- Closes the lower end of a wall charger's tubular aluminium shell, and takes both cables. IP54, outdoors.
- Datum: x from the middle, y back from the front face, z from the shell's lower front edge, in mm. The shell has 3 mm walls and is 210 wide to y = 38, then narrows to 122 at y = 72; corner radii 20 in front, 12 behind. Its end falls 20° toward the wall.
- Six 4.2 mm tapping screws from below at (±30, 10.5), (±90.5, 27), (±57, 56.5), each with a sealing washer 8 across and 1 thick under its head. Foam gasket 3 thick, to close to 2.1.
- Upright M25 x 1.5 glands, thread 8 long, nuts inside: charging cable at (-52.5, 30), supply at (10, 48). A spanner reaches the supply gland's nut, 8 to 18 above its seat, through a rear window whose sill is at z = -8.
- Vent M6 x 0.75, thread 7 long, at (-75, 17).
- Inner carrier: stands at z = 0, screwed at (-24, 38) and (66, 38). Its struts bring a 200 N cable pull down at x = -83 and -24, from y = 17.5 to 32.
- Coloured ring 27 across, bore 23, round the charging cable.
- 20,000 a year.

The joint slopes but the glands and the carrier stand upright, so this cap has to turn a slope into level seats. I mould it in flame-retardant PC with a 2.3 mm skin, far too thin for a gland thread.

Each gland therefore gets a turret 30 mm across with a bore 9 mm deep. Its seat is 13 mm above the joint at the axis. That puts the supply gland's nut at z = 3.5 to 13.5, clear of the window's sill; with the seat down on the joint it would be partly hidden. The threads form on unscrewing cores, which want the square floors.

Three ribs, 1.3 mm thick, rise to z = 0 under the carrier. The two below the struts share the 200 N: 100 / (1.3 x 14.5) is about 5 MPa.

The gasket lies in a two-walled groove, and the screw bosses stop the squeeze at 30%. The screw holes are 5.4 mm, so each screw can float 0.6 mm to its port. The deep rim is cored, which brings its inner wall and floor to about 2.2 mm. The strip under the gasket's groove stays about 4.4 mm thick, nearly twice the skin, and may show sink marks on the outside.

The model, in CadQuery:

```python
"""Bottom cap."""

import math
import cadquery as cq

WIDTH = 210
DEPTH = 72
HEIGHT = 301.5
SIDE, BACK, FRONT_R, REAR_R = 38, 122, 20, 12
MITRE = 20
FALL = math.tan(math.radians(MITRE))
SKIN, DRAFT = 2.3, 1
PORTS = [(s * x, y) for x, y in ((30, 10.5), (90.5, 27), (57, 56.5)) for s in (1, -1)]
SEAT = 3.2
CAP_HOLE, CAP_WELL, CAP_BOSS = 5.4, 9.2, 12  # each screw floats 0.6 to find its port
PROUD = 0.5
LIP = 1
BOTTOM_CAP = 8
RIM = 9.5
FOAM_SHUT = 2.1
FOAM_W = 3
GROOVE, GROOVE_OUT, GROOVE_IN = FOAM_SHUT / math.cos(math.radians(MITRE)), LIP - PROUD, LIP - PROUD + FOAM_W + 0.2
OUTLET, RING_D, RING_BORE, RING_H = (-52.5, 30), 27, 23, 2.5
INLET, GLAND_RISE, GLAND_BORE = (10, 48), 13, 9  # the supply comes from below; a spanner reaches its gland through the terminal window
OUTLET_SEAT, INLET_SEAT = [(x, y, GLAND_RISE - y * FALL) for x, y in (OUTLET, INLET)]
VENT, VENT_Z = (-75, 17), -10.6
FEET = (-24, 66)
FOOT_L = 20.5
REST_X = -83
FOOT_DRAFT = FOOT_L * math.tan(math.radians(0.5))
CARRIER_Y = 17.5


def pegs(places, d, length, draft):
    """Round bosses or cored holes, d across where they start; a negative draft widens them, a negative length points them down."""
    height, way = abs(length), cq.Vector(0, 0, length)
    if draft:
        end = d / 2 - height * math.tan(math.radians(draft))
        peg = cq.Solid.makeCone(d / 2, end, height, cq.Vector(0, 0, 0), way)
    else:
        peg = cq.Solid.makeCylinder(d / 2, height, cq.Vector(0, 0, 0), way)
    return cq.Workplane("XY").pushPoints(places).eachpoint(lambda loc: peg.moved(loc))


def outline(inset):
    """The housing's section."""
    half = [(WIDTH / 2, 0), (WIDTH / 2, SIDE), (BACK / 2, DEPTH)]
    corners = half + [(-x, y) for x, y in half[::-1]]
    wire = cq.Wire.makePolygon([cq.Vector(x, y, 0) for x, y in corners], close=True)
    wire = wire.fillet2D(REAR_R, [v for v in wire.Vertices() if v.Y > 1])
    wire = wire.fillet2D(FRONT_R, [v for v in wire.Vertices() if v.Y < 1])
    return wire.offset2D(-inset)[0]


def mitred(wire, rise):
    """A section where it meets the plane of the mitre, lifted by rise."""
    prism = cq.Solid.extrudeLinear(wire, [], cq.Vector(0, 0, HEIGHT)).moved(cq.Location(cq.Vector(0, 0, -HEIGHT / 2)))
    plane = cq.Face.makePlane(2 * WIDTH, 2 * WIDTH, cq.Vector(0, 0, rise), cq.Vector(0, FALL, 1))
    return plane.intersect(prism).Faces()[0].outerWire()


def layer(*levels):
    """A slanted slab through levels of (inset from the housing's section, rise)."""
    return cq.Workplane(obj=cq.Solid.makeLoft([mitred(outline(inset), rise) for inset, rise in levels], True))


def collar(at, *levels):
    """An upright round with slanted ends, through levels of (diameter, rise)."""
    centre, up = cq.Vector(*at, 0), cq.Vector(0, 0, 1)
    wires = [mitred(cq.Wire.makeCircle(d / 2, centre, up), rise) for d, rise in levels]
    return cq.Workplane(obj=cq.Solid.makeLoft(wires, True))


def seat(y, side):
    """Height of a level screw seat over (1) or under (-1) the mitre."""
    return -y * FALL + side * SEAT


glands, feet = [OUTLET_SEAT, INLET_SEAT], [(x, CARRIER_Y + FOOT_L, FOOT_DRAFT) for x in FEET]
screws = [(x, y, seat(y, -1)) for x, y in PORTS]

cap = layer((-PROUD, 0), (-PROUD + 0.1, -4.5), (3, -BOTTOM_CAP))
cap = cap.cut(layer((RIM - 0.5, -BOTTOM_CAP), (RIM, -SKIN)))

# the gasket's groove
groove = layer((GROOVE_OUT, 0), (GROOVE_OUT + 0.05, -GROOVE)).cut(
    layer((GROOVE_IN, 0), (GROOVE_IN - 0.05, -GROOVE))
)
cap = cap.cut(groove)

# cored rim
core = layer((GROOVE_IN + LIP, 0), (GROOVE_IN + LIP + 0.1, SKIN - BOTTOM_CAP)).cut(
    layer((RIM - 2, 0), (RIM - 2.5, SKIN - BOTTOM_CAP))
)
for at in PORTS[:2]:
    core = core.cut(collar(at, (CAP_BOSS + 2, 0), (CAP_BOSS + 2.2, SKIN - BOTTOM_CAP)))
cap = cap.cut(core)

for at in PORTS:
    cap = cap.union(collar(at, (CAP_BOSS, -SKIN), (CAP_BOSS - 0.2, -SEAT - 2)))
cap = cap.union(collar(OUTLET, (RING_D + 0.2, -SKIN), (RING_D, RING_H - BOTTOM_CAP)))
cap = cap.union(collar(OUTLET, (RING_BORE - 0.1, RING_H - BOTTOM_CAP), (RING_BORE - 0.2, -BOTTOM_CAP)))

# everything above a plane within the skin
above = cq.Workplane(cq.Plane((0, 0, -1), (1, 0, 0), (0, FALL, 1))).box(300, 300, 100, centered=(True, True, False))

# gland turrets, bosses, and the ribs that the carrier stands on
turrets = (
    cq.Workplane("XY")
    .pushPoints([(x, CARRIER_Y + FOOT_L / 2 - 3) for x in (REST_X, *FEET)])
    .slot2D(FOOT_L + 2, 1.3, 90)
    .extrude(-18, taper=-0.5)
    .union(pegs(glands, 30, -22, -0.5))
    .union(pegs(feet, 6.5, -18, -0.5))
    .union(pegs([(*VENT, -3)], 10.5, -10, -DRAFT))
    .intersect(above)
)
cap = cap.union(turrets)

# level seat of the vent
cap = cap.union(pegs([(*VENT, VENT_Z)], 10.5, 6, -DRAFT).cut(above))

cap = (
    cap.cut(pegs(glands, 25, -GLAND_BORE, 0))  # M25 x 1.5 with a square floor
    .cut(pegs(glands[:1], 19.5, -30, -0.5))
    .cut(pegs(glands[1:], 21, -30, -0.5))  # for the supply, or the end of its 20 mm conduit
    .cut(pegs([(*VENT, VENT_Z)], 6, 10, 0))  # M6 x 0.75
    .cut(pegs(feet, 2.5, -12, 0.5))
    .cut(pegs(screws, CAP_WELL, -8, -DRAFT))  # the front pair nicks the smooth rim
    .cut(pegs(screws, CAP_HOLE, 8, DRAFT))
)

result = cap
```
